Each of a saw's two spindles runs at 2520 rpm in 6206 bearings, and needs this ring in two places.

- Between the two nose bearings, it keeps their inner rings apart. A separate ring, 8 wide, parts the outer rings, and its bore is 53. The two widths must match, or the bearings are loaded against each other.
- Behind the tail bearing, it sits between the inner ring and an M30 x 1.5 locknut, whose contact face is 38 across.
- The shaft seat is 30 k5, at most 30.011.
- The bearing's inner ring is about 40 across at its face; nothing may touch the outer ring.
- Allow 10 kN of clamping from the locknut.
- Grease surrounds it. Yearly need: 120.

Width matters most here. The ring is turned from C45 and then ground to 8 in one batch with its outer partner, so the pair matches whatever the exact size.

The bore is 30.1, with a tolerance of 0 to +0.1, as a general tolerance could leave it too small for the seat. It slides over the bearing seat with 0.09 to 0.2 of play and does not need to centre, since only its faces work. The outside is 38, the same as the locknut's face and inside the bearing's 40, so it presses on the inner ring alone. It also leaves 7.5 all round for grease inside the outer ring.

Chamfers of 0.5 on all edges keep burrs off the bearing faces and ease the ring onto the shaft. They leave a flat face from 31.1 to 37. The bearing's own corner takes up to 1.5 off its face at the bore, so the two touch from 33 to 37, on 220 mm². At 10 kN that is 45 MPa, which is little for this steel.

The part in OpenSCAD (millimetres):

```openscad
// Inner distance ring.

$fn = 96;

BEARING_BORE = 30;
RING_W = 8;
SPACER_BORE = BEARING_BORE + 0.1;
SPACER_D = 38;
LEAD_IN = 0.5;  // chamfer in the mouth of a bore

// A ring on Z with its outer edges broken, and lead-ins to its bore.
module tube(bore, outside, length, edge, lead) {
    rotate_extrude()
        polygon([
            [outside / 2 - edge, 0],
            [outside / 2, edge],
            [outside / 2, length - edge],
            [outside / 2 - edge, length],
            [bore / 2 + lead, length],
            [bore / 2, length - lead],
            [bore / 2, lead],
            [bore / 2 + lead, 0]
        ]);
}

module inner_distance_ring() {
    tube(SPACER_BORE, SPACER_D, RING_W, edge = 0.5, lead = LEAD_IN);
}

inner_distance_ring();
```
